- Slides 3.5 mm each way across a toy car and turns both front wheels.
- Datum: the floor it slides on, at the car's middle; x across, z up; mm.
- Guides: slots 3.3 wide through two walls whose outer faces are at x ±16.7. They must also stop the rod if a wheel is forced by hand.
- Knuckle arms at x ±21.5: slots 2.32 wide, between z 7.8 and 10.2, open below.
- Drive: a 2.4 pin, parallel to the car's length, at x -11.75. It swings on a 4.5 radius about a shaft at z 9, from z 4.5 up to 6.2. Stay under z 7.3 there.
- Centring spring: two 0.8 wires along the car at x ±4.5, z 2.95 and 5.93. They pinch the rod with 0.5 to 0.8 N. They come down from above in assembly, then only 1.3 apart.
- Front tyres: 30 across, centred at z 9, inner faces at x ±25. They turn 25° each way about upright pins at x ±21.5, 7.5 ahead of the rod. Stay clear of them.
- Push: 2.1 N at mid-travel, up to 3.4 N near the ends. Unlubricated.
- 200,000 a year.

Four neighbours meet this rod at four heights, so it is a flat bar with everything standing on top. Nylon slides dry on the floor and moulds in one piece. The bar is 3 mm wide, about 2.2 mm high and 43 mm between its end pegs.

Each end peg is 2.2 mm across on a 3.2 mm post. If one wheel takes the whole 3.4 N at mid-arm, the post's root sees about 6.5 MPa.

For the drive pin there is an upright fork with a 2.6 mm gap. It reaches z 7.05, which keeps the pin's centre inside at full swing and stays under the shaft. Its prongs, 1.2 mm thick, are loaded hardest: at full swing the pin pushes 4 mm above their root, and 3.4 N makes about 19 MPa there. Moist nylon yields at about 40 MPa.

The spring's wires rest on a block 8.2 mm wide, exactly their inner distance. Its top is a gable with a 0.5 mm ridge: pressed down, the ridge enters between the wires and spreads them, so the fitter needs no tool.

Near the ends the bar widens to 4.6 mm. These lugs can't pass the 3.3 mm slots and meet the walls after 3.5 mm. They end at x ±23.4, which leaves 0.8 mm to the tyres at full lock.

CAD program (build123d, mm):

```python
"""Tie rod. Its origin lies on the chassis's floor, under its middle."""

import math
from build123d import *

WALL = 1.5
THIN = 1.2
DRAFT = 0.6  # degrees
LEAD_IN = 0.3
PLAY = 0.2  # on the diameter of a moulded running fit
TYRE_D = 30
AXLE_Z = TYRE_D / 2  # the drive pin's shaft; this, FLOOR_Z, DECK_Z and GABLE_Z count from the ground, 6 mm under the origin
FLOOR_Z = 4.5
DECK_Z = FLOOR_Z + WALL
STEERING_BOX = (16.7, 107.6)  # half width, front
MODULE = 0.5
PINION_TEETH = 9
SECTOR_TEETH = (38, 12)  # of the whole wheel, and of those that it keeps
SECTOR_X = -MODULE * (PINION_TEETH + SECTOR_TEETH[0]) / 2
CRANK_PIN_D = 2.4
PEG_D = 2.2
KINGPIN_X = 21.5
ROD_SECTION = (3, 2.2)
ROD_TRAVEL = 3.5
SPRING_WIRE = 0.8
SPRING_R = 4.5
SPRING_PEG = 2 * SPRING_R - SPRING_WIRE
GABLE_Z = (12.9, 16.7)


def both(points):
    """A right half's outline with its mirror image."""
    return [*points, *((-x, y) for x, y in reversed(points) if x)]


def level(z, way=1, x=0, y=0):
    return Plane((x, y, z), (1, 0, 0), (0, 0, math.copysign(1, way)))


def across(y):
    """The upright plane at y, with x to the right and z up; it faces rearward."""
    return Plane.XZ.offset(-y)


def outline(points, r=0, grow=0):
    with BuildSketch() as sketch:
        add(Face(Wire.make_polygon(points if Face(Wire.make_polygon(points)).normal_at().Z > 0 else points[::-1])))
        if grow:
            offset(amount=grow, kind=Kind.INTERSECTION)
        if r:
            fillet(sketch.vertices(), r)
    return sketch.sketch


def prism(sketch, plane, depth, draft=0):
    with BuildPart() as solid:
        with BuildSketch(plane):
            add(sketch)
        extrude(amount=depth, taper=draft)
    return solid.part


def block(x0, x1, y0, y1, z0, z1, r=0, draft=DRAFT):
    """A rib or pocket that narrows from z0 to z1."""
    with BuildPart() as solid:
        with BuildSketch(level(z0, z1 - z0, (x0 + x1) / 2, (y0 + y1) / 2)):
            RectangleRounded(abs(x1 - x0), abs(y1 - y0), r) if r else Rectangle(abs(x1 - x0), abs(y1 - y0))
        extrude(amount=abs(z1 - z0), taper=draft)
    return solid.part


def cone(d, plane, length, draft=DRAFT):
    """A round boss, d across at its tip, that widens toward the plane."""
    return Solid.make_cone(d / 2 + length * math.tan(math.radians(draft)), d / 2, length, plane) if draft else Solid.make_cylinder(d / 2, length, plane)


def post(x, y, d, root, tip, draft=DRAFT):
    return cone(d, level(root, tip - root, x, y), abs(tip - root), draft)


def pair(shape):
    return [shape, shape.mirror(Plane.YZ)]


width, height = ROD_SECTION
shoulder, fork_top = AXLE_Z - THIN - 0.25 - DECK_Z, AXLE_Z - 1.95 - DECK_Z
stop, lug = STEERING_BOX[0] + ROD_TRAVEL, 3.2
with BuildPart() as rod:
    with BuildSketch(level(0.05)):
        Rectangle(2 * KINGPIN_X, width)
        with Locations((stop + lug / 2, 0), (-stop - lug / 2, 0)):  # stop lugs
            Rectangle(lug, width + 1.6)
    extrude(amount=height - 0.05)
    add(pair(post(KINGPIN_X, 0, 3.2, height, shoulder)) + pair(post(KINGPIN_X, 0, PEG_D, shoulder, shoulder + 2.9, 0)))
    chamfer(rod.edges().group_by(Axis.Z)[-1], LEAD_IN)
    for side in (-1, 1):  # fork for the sector's crank pin
        add(block(SECTOR_X + side * (CRANK_PIN_D + PLAY) / 2, SECTOR_X + side * (CRANK_PIN_D / 2 + 1.3), -width / 2, width / 2, height, fork_top))
    with BuildPart():  # the spring's peg, with a gable that spreads the legs as they come down
        eaves, ridge = (z - DECK_Z for z in GABLE_Z)
        add(block(-SPRING_PEG / 2, SPRING_PEG / 2, -0.9, 0.9, height, ridge, 0.8))
        add(prism(outline(both([(SPRING_R, 0), (SPRING_R, eaves - 0.4), (0.25, ridge)])), across(2), 4), mode=Mode.INTERSECT)

result = rod.part
```
